An indoor robot of about 60 kg meets walls at 0.3 m/s, and this part stands behind its soft front bumper and passes the blow, 800 N at 42 mm above the floor, to a 5 mm steel floor plate whose underside is 84 mm up. The plate's front edge is bowed to 787 mm radius with 62 mm corners centred 153 mm to each side, and a plastic cover up to 4.5 mm thick has its outer face 12 to 13 mm outside that edge. On the centreline a camera nose 77 x 10 mm looks out at 71 mm height, the camera's 90 mm wide body hangs against the plate's underside 1 to 2.5 mm behind the edge, a switch's lead rises inside the cover 75° round the left corner, two castors sweep the space behind, and 300 are needed a year.

The blow lands 42 mm below the plate, so this part is a short cantilever along the plate's edge: 800 x 42 = 34 N m. I cut it from the plate's own 5 mm S235 sheet and roll it to the edge's curve, which needs no tool.

Its inner face follows the edge, and it stands from 34 to 88 mm above the floor. It thus overlaps the edge by 4 mm and is welded from below, in stitches that leave out the camera's 90 mm, where a bead would foul its body. The outer face stays at least 2.5 mm clear of the thickest cover.

An 84 x 17 mm slot leaves the camera's nose 3.5 mm all round. If only 50 mm of rail on each side of the slot carries the blow, it bears 81 MPa. The 28.5 mm strip under the slot is weaker: as a free beam it takes 800 x 84 / 4 = 16.8 N m, or 141 MPa, against 235. The weld bears most, as the blow opens its root: with 5 mm fillets, 3.5 mm in the throat, a 50 mm stitch on each side of the camera gives 100 x 3.5² / 6 = 204 mm³, so 165 MPa against the 208 allowed for such welds in S235. The ends stop 70° round the corners, so the switch's lead passes beyond them. Powder coat goes on after welding.

CAD program (FreeCAD, mm):

```python
"""Bumper rail."""

import math
import FreeCAD as App
import Part
from FreeCAD import Vector

BODY_W, BODY_BOW, BODY_R = 456, 800, 75  # plan at the lower edge; the ends are bowed
EYE_Z = 71
FLOOR_T = 5
FLOOR_INSET = 13
RAIL_T, RAIL_H, RAIL_Z, RAIL_END, RAIL_WINDOW = FLOOR_T, 54, 61, 70, (84, 17)  # it backs the bumper, and ends so many degrees round the corner

CORNER_X = BODY_W / 2 - BODY_R
CORNER_Y = BODY_BOW - math.sqrt((BODY_BOW - BODY_R) ** 2 - CORNER_X**2)  # the corner's centre, behind the front
RAIL_BAND = FLOOR_INSET - RAIL_T, RAIL_T, RAIL_H, RAIL_END


def band(inset, thickness, height, end):
    """It follows the inside of the front wall; its origin lies in the middle of its outer face."""
    start = math.asin(CORNER_X / (BODY_BOW - BODY_R))  # where the bow runs into the corner
    end = math.radians(end)

    def curve(depth):
        """The left corner, the bow and the right corner, with the points at both ends."""
        radius = BODY_R - inset - depth
        right = [
            Vector(
                CORNER_X + radius * math.sin(angle),
                CORNER_Y - inset - radius * math.cos(angle),
                -height / 2,
            )
            for angle in (start, (start + end) / 2, end)
        ]
        left = [Vector(-p.x, p.y, p.z) for p in right]
        edges = [
            Part.Arc(left[2], left[1], left[0]).toShape(),
            Part.Arc(left[0], Vector(0, depth, -height / 2), right[0]).toShape(),
            Part.Arc(right[0], right[1], right[2]).toShape(),
        ]
        return edges, left[2], right[2]

    outer, outer_left, outer_right = curve(0)
    inner, inner_left, inner_right = curve(thickness)
    right_end = Part.LineSegment(outer_right, inner_right).toShape()
    left_end = Part.LineSegment(inner_left, outer_left).toShape()
    outline = Part.Wire(outer + [right_end] + inner[::-1] + [left_end])
    return Part.Face(outline).extrude(Vector(0, 0, height))


def rail_window():
    """For the depth camera."""
    width, height = RAIL_WINDOW
    r = height / 2
    x = width / 2 - r
    z = EYE_Z - RAIL_Z
    window = Part.Wire([
        Part.LineSegment(Vector(-x, 0, z - r), Vector(x, 0, z - r)).toShape(),
        Part.Arc(Vector(x, 0, z - r), Vector(x + r, 0, z), Vector(x, 0, z + r)).toShape(),
        Part.LineSegment(Vector(x, 0, z + r), Vector(-x, 0, z + r)).toShape(),
        Part.Arc(Vector(-x, 0, z + r), Vector(-x - r, 0, z), Vector(-x, 0, z - r)).toShape(),
    ])
    return Part.Face(window)


rail = band(*RAIL_BAND)
rail = rail.cut(rail_window().extrude(Vector(0, 2 * RAIL_T, 0)))

result = rail
Part.show(result)
```
